Fifty times a year, a camera drone needs a floor for its electronics bay that also carries the battery cage. From the aircraft's centre, nose at −y, it hangs on M3 pillars at (±22, ±56) and (±22, ±114) and holds boards on M3 screws at (±15.25, ±15.25), (±13, −41) and (±13, −79), a power converter below on M3 screws at (±16, −93), and the cage on M4 screws from below at (±35, ±36), which pull with 71 N in all at full thrust. Side walls around the bay reach x ±44 at y −73 to −59 and end at y 119; a 21 mm wide pilot's camera, pivoted at y −121 and 12 mm above the floor, swings its rear, 14 mm behind the pivot, down through floor level; converter leads cross near y −32, and four 5 mm battery leads must be tied down at y 64.

The plate is routed from 3 mm G10 laminate, which insulates the boards above it.

The cage pulls with about 18 N at each screw, some 24 mm from the nearest pillar. Over a 20 mm wide strip that is 18 × 24 / (20 × 3²/6) = 14 MPa, far below the laminate's strength. Its screws come from below, so nuts are pressed into 6.4 mm holes from the bay side and are drawn against the plate.

The outline follows the bay's walls and stays 88 mm wide past the cage screws. At the nose a notch 23 mm wide lets the camera's rear swing through.

A 22 × 8 mm slot passes the converter's leads. Two 44 × 10 mm vents at the tail leave an 8 mm rib between them, and the tie for the battery leads goes round that rib. An 18 mm square opening lets air reach the underside of the board stack.

The part in CadQuery (millimetres):

```python
"""Bottom plate."""

import cadquery as cq

PLATE_T = 3
CLEAR = {2: 2.4, 2.5: 2.9, 3: 3.4, 4: 4.5}
PRESS_NUT = {3: (4.25, 5.6, 1.5), 4: (6.4, 8.7, 2)}
STANDOFF_X = 22
STANDOFF_YS = (56, 114)
TAIL_WALL_Y = 119
CONVERTER_Y = -93
CONVERTER_SCREW_X = 16
STACK = 30.5
REGULATOR_Y = -60
REGULATOR_HOLES = (26, 38)
SPACER_AT = (35, 36)
CORNERS = {"front left": (-1, -1), "front right": (1, -1), "rear right": (1, 1), "rear left": (-1, 1)}
NOSE = [(26.3, -121, 4.5), (28.5, -73, 5), (44, -73, 7), (44, -56.5, 2.5)]
TAIL = [(29.5, 56, 10), (26, TAIL_WALL_Y, 4.5)]
BOTTOM_OUTLINE = [(11.5, -103, 3), (11.5, -117, 2), *NOSE[:3], (44, 44, 10), *TAIL]
STACK_VENT, TAIL_VENT, CONVERTER_SLOT = 18, ((9, 80), (44, 10)), ((0, -32.5), (22, 8))
QUARTERS = list(CORNERS.values())


def four(x, y, about=(0, 0)):
    return [(about[0] + sx * x, about[1] + sy * y) for sx, sy in QUARTERS]


def two(x, y):
    return [(x, y), (-x, y)]


def both_halves(half):
    return half + [(-x, y, r) for x, y, r in reversed(half) if x]


def plate(corners, thickness):
    """A plate through corners (x, y, radius), each rounded by its own radius."""
    body = cq.Workplane("XY").polyline([c[:2] for c in corners]).close().extrude(thickness)
    for x, y, r in corners:
        body = body.edges(cq.selectors.NearestToPointSelector((x, y, thickness / 2))).fillet(r)
    return body


STANDOFFS = [p for y in STANDOFF_YS for p in four(STANDOFF_X, y)]
STACK_SCREWS = four(STACK / 2, STACK / 2)
REGULATOR_SCREWS = four(REGULATOR_HOLES[0] / 2, REGULATOR_HOLES[1] / 2, (0, REGULATOR_Y))
CONVERTER_SCREWS = two(CONVERTER_SCREW_X, CONVERTER_Y)

stack_vent = (
    cq.Workplane("XY")
    .rect(STACK_VENT, STACK_VENT)
    .extrude(PLATE_T)
    .edges("|Z")
    .fillet(4)
)
vents = (
    cq.Workplane("XY")
    .pushPoints(two(*TAIL_VENT[0]))
    .slot2D(*TAIL_VENT[1], angle=90)
    .extrude(PLATE_T)
)
converter_slot = (
    cq.Workplane("XY")
    .center(*CONVERTER_SLOT[0])
    .slot2D(*CONVERTER_SLOT[1])
    .extrude(PLATE_T)
)
screw_holes = (
    cq.Workplane("XY")
    .pushPoints([*STANDOFFS, *STACK_SCREWS, *REGULATOR_SCREWS, *CONVERTER_SCREWS])
    .circle(CLEAR[3] / 2)
    .extrude(PLATE_T)
)
spacer_holes = (
    cq.Workplane("XY")
    .pushPoints(four(*SPACER_AT))
    .circle(PRESS_NUT[4][0] / 2)
    .extrude(PLATE_T)
)

result = (
    plate(both_halves(BOTTOM_OUTLINE), PLATE_T)
    .cut(stack_vent)
    .cut(vents)
    .cut(converter_slot)
    .cut(screw_holes)
    .cut(spacer_holes)
)
```
